A steel fixture table stands on four legs, and this is the upright of one leg; 400 are needed a year. It joins a 10 mm steel top plate, whose underside is 695 mm above the floor, to a threaded steel foot collar whose upper face is at 94 mm. The collar has a locating spigot 67.4 mm across and 8 mm high. M10 screws with 16 mm heads come up through the top plate on a 110 mm circle and must stay within reach of a key. The table carries 1,500 kg, and while it is being loaded one leg may briefly take all of it.

Between the collar and the top plate there are 601 mm to fill, and both neighbours are steel. A sawn length of round S235 tube can be welded to each of them directly.

I choose 76 × 4 mm. Its 68 mm bore drops over the 67.4 mm spigot, which centres the tube on the collar for welding. Outside, the tube ends 9 mm short of the screw heads, which leaves room for the weld and a key.

Strength is no concern: 15,000 N on 905 mm² is 17 MPa, even with the whole load on one leg. A thinner wall would carry it too. The 4 mm wall is easier to weld to the thick plate and collar, and it stiffens the table against sideways sway, at about 1.7 kN per millimetre for the tube alone. Both ends are cut square, and the tube has no holes.

The part in CadQuery (millimetres):

```python
"""Leg tube; z = 0 is its lower end, on the collar's upper face, 94 mm above the floor."""

import cadquery as cq

TABLE_H = 730
TABLE_T = 25
LEG_D = 76
LEG_WALL = 4
LEG_PLATE_T = 10
COLLAR_Z = 66
COLLAR_H = 28
LEG_TOP = TABLE_H - TABLE_T - LEG_PLATE_T


def make_leg_tube():
    return (
        cq.Workplane("XY")
        .circle(LEG_D / 2)
        .circle(LEG_D / 2 - LEG_WALL)
        .extrude(LEG_TOP - COLLAR_Z - COLLAR_H)
    )


result = make_leg_tube()
```
